The left side of a quadcopter's camera cage holds an 8 g camera, ties two plates together at the nose and takes the knocks there. Take the tilt pivot as datum. A second camera screw, 6 mm away, swings from 10° to 40° forward of straight down; both screws run in a soft insert of 2.5 mm radius about their paths. The lower plate, 3 mm thick, has its top 19.7 mm below, its front edge 6.5 mm ahead and its M3 screw 1 mm ahead. The upper plate, 2 mm thick, has its underside 10.8 mm above, its front edge 4.7 mm behind and its screw 8.6 mm behind. A nose bar with an M3 thread ends 12 mm ahead and 15.4 mm below. A side panel follows close behind: its front edge rises 4.8 mm behind the pivot to 12.3 mm below it, slopes back to 15.2 mm behind and 5.2 mm above, and rises straight from there. From the centreline, the camera's side is at 10 mm, the bar's end at 11.5 and the plate screws at 14.5. 10,000 a year.

Knocks on thin bars call for a strong metal, so I mill the cheek from 7075 plate and anodise it. It is 6 mm thick, from 11.5 to 17.5 mm off the centreline. That puts the plate screws in mid-thickness, with 1.5 mm of metal each side of their M3 threads, and leaves 1.5 mm beside the camera for the soft insert.

The profile steps round the front edge of both plates with 0.2 mm to spare, so a nose-first hit lands on aluminium before it reaches the plates. A 1.6 mm relief in each step's corner lets the plates sit square. The insert's opening is a rounded fan that covers the 30° swing. Two windows lighten the cheek and leave bars nearly 4 mm deep for the threads. The outer face has a 1.6 mm recess and 0.5 mm chamfers.

The model, in CadQuery:

```python
"""Left cheek. x runs left from the craft's centreline, y toward the tail and z up; the tilt pivot is at y = -98.6, z = 28.7."""

from math import cos, radians, sin, tan
import cadquery as cq

BOTTOM_T = 3
ARM_T = 6
MID_T = 2.5
STANDOFF_L = 22
BOTTOM_Z = 6
ARM_Z = BOTTOM_Z + BOTTOM_T
MID_Z = ARM_Z + ARM_T
DECK_Z = MID_Z + MID_T
TOP_Z = DECK_Z + STANDOFF_L
M3_CLEAR = 3.2
CHEEK_TOP_SCREW, CHEEK_FOOT_SCREW = (14.5, -90), (14.5, -99.6)
PLATE_CORNER = 1.1
CHEEK_X, CHEEK_T, CHEEK_RECESS, CHEEK_BEVEL = 11.5, 6, 1.6, 0.5
CHEEK_REAR = [(-83.6, TOP_Z), (-83.6, 34), (-94, 16.5), (-94, ARM_Z)]
CHEEK_REBATES = [(-105.3, ARM_Z), (-94.1, TOP_Z)]
CHEEK_PROFILE = [*CHEEK_REAR, (*CHEEK_REBATES[0], 0), (-105.3, BOTTOM_Z), (-111.3, BOTTOM_Z), (-114.6, 12.5), (-113.2, 16.5), (-98, 41.9),
                 (-94.1, 42.5), (*CHEEK_REBATES[1], 0)]
CHEEK_WINDOWS = [[(-99.8, 35.7), (-88, 35.7), (-87, 34.2), (-93.2, 23.4), (-95.5, 24.1), (-94, 32.1, 3.5), (-101.5, 32.9)],
                 [(-106.2, 12.7), (-98, 12.7), (-98, 15.7), (-96.3, 18.6), (-102.5, 18.4, 3), (-107.2, 21.9), (-109.2, 18.7)]]
CHEEK_RECESS_OUTLINE = [(-118, 16.5), (-109, 18), (-97.2, 17), (-88, 32.5), (-90, 34.5), (-99, 34.5), (-100.5, 37.8), (-106, 38.5)]
RELIEF_D = 1.6
NOSE_BAR = (-110.6, 13.3)
PIVOT, CAMERA_PITCH = (-98.6, 28.7), 6
TILT_LOW, TILT_HIGH = 10, 40
INSERT_R = 2.5


def outline(x, points, radius=0):
    """A closed wire through the (y, z) points, set up at x, with its corners rounded; a third number is that corner's own radius."""
    wire = cq.Workplane("YZ", origin=(x, 0, 0))
    corners = [cq.Vector(*p[:2]) for p in points]
    for k, p in enumerate(corners):
        back, on = (corners[k - 1] - p).normalized(), (corners[(k + 1) % len(corners)] - p).normalized()
        r, half = points[k][2] if len(points[k]) > 2 else radius, back.getAngle(on) / 2
        start = p + back * (r / tan(half))
        wire = wire.lineTo(start.x, start.y) if k else wire.moveTo(start.x, start.y)
        if r:
            middle, end = p + (back + on).normalized() * (r / sin(half) - r), p + on * (r / tan(half))
            wire = wire.threePointArc((middle.x, middle.y), (end.x, end.y))
    return wire.close()


def polar(r, degrees):
    return r * cos(radians(degrees)), r * sin(radians(degrees))


def tilt_screw(tilt):
    """The camera's lower screw about the pivot, (y, z)."""
    return polar(CAMERA_PITCH, -90 - tilt)


def make_left_cheek():
    outer = CHEEK_X + CHEEK_T
    part = outline(CHEEK_X, CHEEK_PROFILE, 0.8).extrude(CHEEK_T)
    part = part.faces(">X").edges().chamfer(CHEEK_BEVEL)
    for window in CHEEK_WINDOWS:
        part = part.cut(outline(CHEEK_X, window, PLATE_CORNER).extrude(CHEEK_T))
    tilt_opening = (
        cq.Workplane("YZ", origin=(CHEEK_X, *PIVOT))
        .polyline([(0, 0), tilt_screw(TILT_HIGH), tilt_screw(TILT_LOW)])
        .close()
        .offset2D(INSERT_R)
        .extrude(CHEEK_T)
    )
    holes = (
        cq.Workplane("YZ", origin=(CHEEK_X, 0, 0))
        .pushPoints([NOSE_BAR])
        .circle(M3_CLEAR / 2)
        .pushPoints(CHEEK_REBATES)
        .circle(RELIEF_D / 2)
        .extrude(CHEEK_T)
    )
    recess = outline(outer, CHEEK_RECESS_OUTLINE, 1.6).extrude(-CHEEK_RECESS)
    part = part.cut(tilt_opening).cut(holes).cut(recess)
    for screw in [(*CHEEK_TOP_SCREW, TOP_Z - 2), (*CHEEK_FOOT_SCREW, ARM_Z + 2)]:
        part = part.cut(cq.Workplane(origin=screw).cylinder(4.4, 1.5))  # M3 through the upper and the lower bar
    return part


result = make_left_cheek()
```
